Under the coupling tongue of a caravan mover, an 8 mm linchpin needs a second support so that it cannot tilt. The tongue is welded on top of an upright steel tube, 54 mm outside; take the tube's axis as datum. The pin stands parallel to it, 54 mm behind, and passes through the tongue. This part holds the pin about 17 mm lower and is carried by the tube. The pin's spring ring, 46.5 mm across inside, hangs from its head and closes roughly crosswise round this part, so it must pass freely. When the bracket pushes on the pin, about half of the 1.8 kN pull, 0.9 kN, reaches this part, fore or aft. Outdoor use, 1,500 a year.

The force lies in the plane of a flat plate, so 4 mm S355 is ample: beside the pin hole 21.5 × 4 mm remains, and 0.9 kN gives 10 MPa. The plate is laser-cut, MAG-welded to the tube and zinc-plated with it afterwards.

The front is a hollow of 27.05 mm radius that fits round the tube. Here the plate is 44 mm wide, which gives a long curved seam for the weld.

At 40 mm from the axis it narrows to a tail 30 mm wide, ending in a 15 mm radius round the pin. The ring is 46.5 mm inside, so it passes the tail with about 7 mm on each side; at full width it would have 1 mm at best. The pin hole is 8.5 mm, so the pin still drops in if the welding pulls the lug slightly.

The part in build123d (millimetres):

```python
"""Pin lug."""

from build123d import *

TUBE_D = 54
PIN_X = 54
PIN_D = 8
TAIL_R = 15
LUG_T = 4
LUG_W = 44
LUG_BACK = 40


def tail():
    """The eye for the linchpin, on the coupling plate and on the lug under it."""
    with BuildSketch() as eye:
        with Locations((PIN_X, 0)):
            Circle(TAIL_R)
            Rectangle(PIN_X - TUBE_D / 2, 2 * TAIL_R, align=(Align.MAX, Align.CENTER))
    return eye.sketch


eye = tail()
with BuildPart() as lug:
    with BuildSketch() as outline:
        with Locations((LUG_BACK, 0)):
            Rectangle(LUG_BACK - 18, LUG_W, align=(Align.MAX, Align.CENTER))
        add(eye)
        fillet([v for v in outline.vertices() if abs(v.X - LUG_BACK) < 0.01], 2)
        Circle(TUBE_D / 2 + 0.05, mode=Mode.SUBTRACT)
        with Locations((PIN_X, 0)):
            Circle(PIN_D / 2 + 0.25, mode=Mode.SUBTRACT)
    extrude(amount=LUG_T)

result = lug.part
```
